- A grip for lifting one side of a steel engine deck of about 25 kg, once its bolts are out.
- It stands on the deck's flat top, a 3 mm steel sheet, which is the datum.
- Used by firefighters in thick gloves: two hands side by side, 120 mm each, and 35 mm clear under the grip.
- Load: a jerk of 500 N upward at the middle.
- No sharp ends or edges that could catch a hose.
- Sun, rain and foam.
- 20 a year.

I bend one 14 mm round bar of S235 to a U and weld both feet to the sheet. It has no loose parts, and its round bends don't catch a hose.

The legs stand 320 mm apart between centres. That leaves 306 mm inside, enough for two gloved hands beyond the bends. The bar's centre is 50 mm up, so 43 mm stays clear below it.

With 500 N at the middle, and the feet counted as hinges, the bar bends with 40 N·m. Its 269 mm³ then sees 149 MPa, below the 235 of the steel, and the welded feet bring that down. The bend radius is 21 mm, one and a half diameters.

The part in FreeCAD (millimetres):

```python
"""Deck handle."""

import math

import FreeCAD as App
import Part
from FreeCAD import Vector

GRAB_BEND = 1.5


def grab_bar(d, span, height):
    """A rod bent to a U, standing on z = 0 along x."""
    x = span / 2
    r = GRAB_BEND * d
    k = r * (1 - math.sqrt(0.5))
    path = Part.Wire([
        Part.LineSegment(Vector(-x, 0, 0), Vector(-x, 0, height - r)).toShape(),
        Part.Arc(Vector(-x, 0, height - r), Vector(-x + k, 0, height - k), Vector(-x + r, 0, height)).toShape(),
        Part.LineSegment(Vector(-x + r, 0, height), Vector(x - r, 0, height)).toShape(),
        Part.Arc(Vector(x - r, 0, height), Vector(x - k, 0, height - k), Vector(x, 0, height - r)).toShape(),
        Part.LineSegment(Vector(x, 0, height - r), Vector(x, 0, 0)).toShape(),
    ])
    profile = Part.Wire(Part.makeCircle(d / 2, Vector(-x, 0, 0)))
    return path.makePipeShell([profile], True, False)


DECK_HANDLE = (14, 320, 50)

result = grab_bar(*DECK_HANDLE)
Part.show(result)
```
